A stepper motor's rotor has two toothed cores, each a stack of sheets. This is the sheet that closes each stack: two a motor, 20,000 a year.

Requirements, from the motor's axis:
- 200 full steps a turn from a two-phase stator with a 47.2 bore; gap 0.1 a side.
- The sheet below carries five pegs, 2.5 across and 0.25 high, at radius 15 and at 36 degrees and every 72 from there. They must not stand out of the stack, because one core's last sheet is bonded flat to a magnet ring of 44 x 20.
- Shaft: a knurled seat of 19.56, pressed in.
- A press jig sets the tooth angle with pins for 6 mm holes at radius 15.5, every 72 degrees from x. A tooth gap lies on x. Any of the five positions must give the same tooth angle.
- The stator is lowered over this face, with only 0.1 a side to spare.

Four steps a tooth makes 50 teeth for 200 steps. Ten teeth fit between two jig holes 72 degrees apart, so the teeth stand alike whichever way the core goes on its pins.

The sheet is 0.5 mm M400-50A from a progressive die. The teeth are 1.15 wide at the rim, with round gaps about 1.4 deep between them. The gaps narrow inward by 15 degrees a side; a tooth's centre line stands 3.6 degrees from the gap's, so the teeth widen by 11.4 a side.

Five 2.5 holes go right through. The pegs below are 0.25 high and end halfway up, so the back stays flat for the magnet.

The bore is 19.5, which gives 0.06 of press on the knurl.

The rim is 47 across. On the outer face it has a 45 degree chamfer of 0.4, four times the gap, ground after stacking. It leads the stator's bore over the teeth, and 0.1 of the sheet's thickness keeps the full diameter.

CAD program (CadQuery, mm):

```python
"""Rotor end lamination."""

from math import radians, sin, sqrt, tan
import cadquery as cq

SHEET = 0.5
ROTOR_D = 47
ROTOR_TEETH = 50
CORE_LEAD_IN = 0.4  # ground on each core's last sheet; it leads the stator's bore over the rotor
TOOTH_W = 1.15
TOOTH_FLANK = 15
ROTOR_ROOT_R = 0.7
OVERCUT = 0.5
PEG_D = 2.5
CORE_BORE, CORE_PEG_R = 19.5, 15
JIG_HOLE_COUNT, JIG_HOLE_D, JIG_HOLE_R = 5, 6, 15.5  # ten teeth apart, each in line with a gap: however a core goes on the jig's pins, its teeth stand alike
TOOTH_ANGLE = 360 / ROTOR_TEETH


def tooth_gap(radius, angle, root_r):
    """The gap between two teeth on +x that stand the angle apart."""
    half = radius * sin(radians(angle) / 2 - TOOTH_W / radius / 2)
    land, slope = sqrt(radius**2 - half**2), tan(radians(TOOTH_FLANK))
    mouth, flare = land + OVERCUT, half + OVERCUT * slope
    root = (land - half / slope, 0)
    outline = (
        cq.Sketch()
        .polygon([root, (mouth, -flare), (mouth, flare), root])
        .vertices("<X")
        .fillet(root_r)
    )
    return cq.Workplane("XY").placeSketch(outline).extrude(SHEET)


r = ROTOR_D / 2

# The last sheet of a stack has holes for the pegs, and so a flat back.
sheet = (
    cq.Workplane("XY")
    .circle(r)
    .circle(CORE_BORE / 2)
    .polarArray(JIG_HOLE_R, 0, 360, JIG_HOLE_COUNT)
    .circle(JIG_HOLE_D / 2)
    .polarArray(CORE_PEG_R, 180 / JIG_HOLE_COUNT, 360, JIG_HOLE_COUNT)
    .circle(PEG_D / 2)
    .extrude(SHEET)
    .faces(">Z")
    .edges(cq.selectors.RadiusNthSelector(-1))
    .chamfer(CORE_LEAD_IN)
)

gaps = (
    cq.Workplane("XY")
    .polarArray(0, 0, 360, ROTOR_TEETH)
    .eachpoint(tooth_gap(r, TOOTH_ANGLE, ROTOR_ROOT_R).val())
)

result = sheet.cut(gaps)
```
